What we need is a clip that holds a camera's mounting plate against a yoke, by hand and without tools, while the glue between them sets and afterwards. One a year.

The stack is a 3 mm plate in front of a 1.5 mm metal web, both 22 mm high with square edges where the clip sits. Above that, the plate has a slot 8 mm high for the clip's upper leg, and goes on beyond it. Take the joint between them as datum. The clip goes on from the front. Both long edges and the back of the web are free for it.

Room is tight because the head swings past its own servo. The clip may be 20 mm wide, reach 2.5 mm ahead of the plate and 3 mm behind the web, and stand 2 mm beyond each edge. The camera and its add-ons weigh 40 g.

The legs have only about 5 mm of length, too short to spread by themselves. Bending a 1.2 mm leg by 0.7 mm over 5 mm would strain it by about 5%.

So I let the front web flex instead. It is arched forward by 0.7 mm and flattens as the legs open. Spread over 22 mm, the same movement strains it by about 0.8%, which PETG takes.

The walls are 1.2 mm and the clip is 19 mm wide. Each barb stands in by 0.6 mm, and its catch is a 45° slope that begins 0.3 mm ahead of the metal's back. The legs clear the plate by 0.2 mm at their roots and lean in by 0.1 mm at the joint, so that the slopes pinch the metal's rear edges. Sloped tips lead the clip on.

The catches slope for a reason. Square ones would need about 0.25 mm of play to snap in, and the joint could stand open by that much while the glue sets. The slopes take up the play: as the legs close, they draw the clip back and press the plate on the web.

On the metal, each leg stays spread by 0.4 mm, which takes about 6 N. After friction (0.3) and the leg's own tilt, the two slopes turn that into about 5 N on the plate, against the 0.4 N that the camera weighs. Plywood can stray by 0.2 mm in thickness. The legs then stay spread by 0.2 to 0.6 mm, and the thinnest plate still gets about 3 N. Spread like this, the legs' tips stand about 1.7 mm beyond the edges, and just under 2 mm with the thickest plate.

A common thick epoxy does for the glue. The plate is pushed home by hand once the clip is on, and the slopes follow and keep it there.

It is printed with its section flat on the bed. The bending then runs along the layers and doesn't pull them apart.

The part in CadQuery (millimetres):

```python
"""Camera clip. Presses the plate on the yoke's web, and pinches the web's rear edges: x is up, y forward, z across."""

import cadquery as cq

PLY = 3
SHEET = 1.5
YOKE_H = 22
CLIP_W = 19
CLIP_WALL = 1.2
CLIP_BARB, CLIP_DRAW, CLIP_PINCH = 0.6, 0.3, 0.1  # the barbs' slopes begin ahead of the web's back, and draw the plate against the web
CLIP_ROOM, CLIP_CROWN = 0.2, 0.7  # the legs' roots clear the plate, and the arched web has room to flatten as they spread

edge, root = YOKE_H / 2 - CLIP_PINCH, YOKE_H / 2 + CLIP_ROOM
out, face = edge + CLIP_WALL, PLY + CLIP_WALL
catch = -SHEET + CLIP_DRAW
tip = catch - 2.8
leg = [
    (root, PLY),
    (edge, 0),
    (edge, catch),
    (edge - CLIP_BARB, catch - CLIP_BARB),
    (edge - CLIP_BARB, catch - CLIP_BARB - 0.5),
    (edge + 0.3, tip),
    (out, tip),
    (root + CLIP_WALL, face),
]
clip = (
    cq.Workplane("XY")
    .polyline(leg)
    .threePointArc((0, face + CLIP_CROWN), (-root - CLIP_WALL, face))
    .polyline([(-x, y) for x, y in leg[-2::-1]], includeCurrent=True)
    .threePointArc((0, PLY + CLIP_CROWN), (root, PLY))
    .close()
    .extrude(CLIP_W)
    .edges("|Z")
    .edges(">Y")
    .fillet(CLIP_WALL)
)

result = clip
```
